Between a bearing and a belt pulley on a hollow robot shaft, something must keep the two apart. 500 a year.

- Shaft: Ø30, turning at up to 4,800 rpm.
- Bearing: 30 x 42 x 7, its face flush with the housing wall. The inner ring's face ends at Ø33.6; a seal lies outside that.
- Pulley: its hub must start 4 mm from the bearing's face.
- A circlip beyond the pulley closes the stack, so the load is light and axial only.
- The space is enclosed and dry.

The spacer may touch only the bearing's inner ring, because anything wider would rub on the seal. Its outside is therefore 33.4 mm, just inside the ring's 33.6.

The bore is 30.1 mm, which slides over the shaft and still centres the ring well enough at 4,800 rpm. That leaves a wall of 1.65 mm, plenty for a light axial load.

The length of 4 mm sets the pulley's place. Bore, outside and parting cut are made in one chucking, so the faces run square to the bore. Aluminium 6061-T6 bar cuts cleanly and needs no coating in a dry housing.

The part in build123d (millimetres):

```python
"""J4 spacer."""

from build123d import *

PULLEY_Z = 4


def turned(profile, at=Location(), radii=()):
    """A solid of revolution about Z from (radius, z) points; radii are (index of a point, fillet)."""
    with BuildPart() as part:
        with BuildSketch(Plane.XZ) as half:
            Polygon(*profile, align=None)
            for k, r in radii:
                fillet(half.vertices().sort_by_distance((*profile[k], 0))[0], r)
        revolve(axis=Axis.Z)
    return at * part.part


J4_SPACER = (33.4, 30.1)  # between bearing and pulley


def tube(outer, inner, z0, z1):
    return turned([(inner / 2, z0), (outer / 2, z0), (outer / 2, z1), (inner / 2, z1)])


result = tube(*J4_SPACER, 0, PULLEY_Z)
```
